A fitter connects two mains cables inside a hung case, working only from below. This part carries the terminals.

Datum: x = 0 at mid-width, y = 0 on the steel back's inner face, z = 0 at the case's lower edge. The cables rise 10.3 mm off the back at x = ±31. The opening below, at z = 5, is 120 wide and runs about 111 forward.

On the bracket go two terminal strips, each 36 long and 27 high with one M4 screw, at x = ±38, and an earth bar with two M4 screws at x = ±6.75, 0.5 mm further from the back. Cores enter at the end nearest the back; clamp screws stand square to the seat, 9 mm either side of the strip's middle.

He must see mouths and screws alike. Room: between steel legs 115 apart, and 68 mm forward. Allow 100 N of screwdriver push. 3,000 a year.

On an upright seat the mouths would face down, but the screws would face forward, out of reach. On a level seat the screws would face down, but the mouths would face the wall. I slope the seat up from the back at 40°, so both can be seen from below and a rising core turns only 50° into its mouth.

The bracket is DC01, 2 mm thick and 110 mm wide, laser-cut and bent once. A 24 mm foot is spot-welded to the back, and its seat starts at z = 60 and is 52 mm long. The strips' screws lie 36 mm up the slope and the earth bar's 36.5 mm, in holes for pressed-in M4 nuts, so nobody has to hold a nut above.

The inner clamp screws are 45 mm from the bend. There 100 N gives 4,500 / (110 x 2² / 6) = 61 MPa, less than half of yield.

The model, in CadQuery:

```python
"""Terminal bracket. y = 0 is the outer face of the back, 1.5 behind the brief's datum; forward is -y."""

import math
import cadquery as cq

SHEET = 1.5  # thickness of the steel back
CLINCH = {3: (4.2, 6.3, 1.5), 4: (5.4, 7.9, 2), 5: (6.4, 8.7, 2)}  # self-clinching nuts: shank, body, height
BLANK_R = 2  # corners of the blanks
BRACKET_W, BRACKET_T, BRACKET_KNEE, BRACKET_SLOPE, BRACKET_L, BRACKET_FOOT = 110, 2, 60, 40, 52, 24
STRIP_X = 38
STRIP_AT = 36
EARTH_BAR_AT = -5
EARTH_FIXING = (13.5, 5.5)  # two M4: apart, and from the bar's middle


def sin(angle):
    return math.sin(math.radians(angle))


def cos(angle):
    return math.cos(math.radians(angle))


def tan(angle):
    return math.tan(math.radians(angle))


BRACKET_CORNER = BRACKET_KNEE + BRACKET_T / cos(BRACKET_SLOPE)
INNER_CORNER = (-SHEET - BRACKET_T, BRACKET_KNEE + BRACKET_T * tan(BRACKET_SLOPE))
TIP = (-SHEET - BRACKET_L * cos(BRACKET_SLOPE), BRACKET_CORNER + BRACKET_L * sin(BRACKET_SLOPE))

STRIP = cq.Plane(
    origin=(0, -SHEET - STRIP_AT * cos(BRACKET_SLOPE), BRACKET_KNEE + STRIP_AT * sin(BRACKET_SLOPE)),
    xDir=(1, 0, 0),
    normal=(0, -sin(BRACKET_SLOPE), -cos(BRACKET_SLOPE)),
)
STRIP_HOLES = [(x, 0) for x in (-STRIP_X, STRIP_X)]
EARTH_BAR_HOLES = [(x, EARTH_BAR_AT + EARTH_FIXING[1]) for x in (-EARTH_FIXING[0] / 2, EARTH_FIXING[0] / 2)]

bracket = (
    cq.Workplane("YZ")
    .polyline([
        (-SHEET, BRACKET_CORNER - BRACKET_FOOT),
        (-SHEET, BRACKET_CORNER),
        TIP,
        (TIP[0] - BRACKET_T * sin(BRACKET_SLOPE), TIP[1] - BRACKET_T * cos(BRACKET_SLOPE)),
        INNER_CORNER,
        (-SHEET - BRACKET_T, BRACKET_CORNER - BRACKET_FOOT),
    ])
    .close()
    .extrude(BRACKET_W / 2, both=True)
)

# the bend
bracket = bracket.edges(cq.selectors.NearestToPointSelector((0, -SHEET, BRACKET_CORNER))).fillet(2 * BRACKET_T)
bracket = bracket.edges(cq.selectors.NearestToPointSelector((0, *INNER_CORNER))).fillet(BRACKET_T)

# corners of the blank
bracket = bracket.edges().filter(lambda edge: math.isclose(edge.Length(), BRACKET_T, abs_tol=1e-5)).fillet(BLANK_R)

nut_holes = (
    cq.Workplane(STRIP)
    .pushPoints(STRIP_HOLES + EARTH_BAR_HOLES)
    .circle(CLINCH[4][0] / 2)
    .extrude(2 * BRACKET_T, both=True)
)

result = bracket.cut(nut_holes)
```
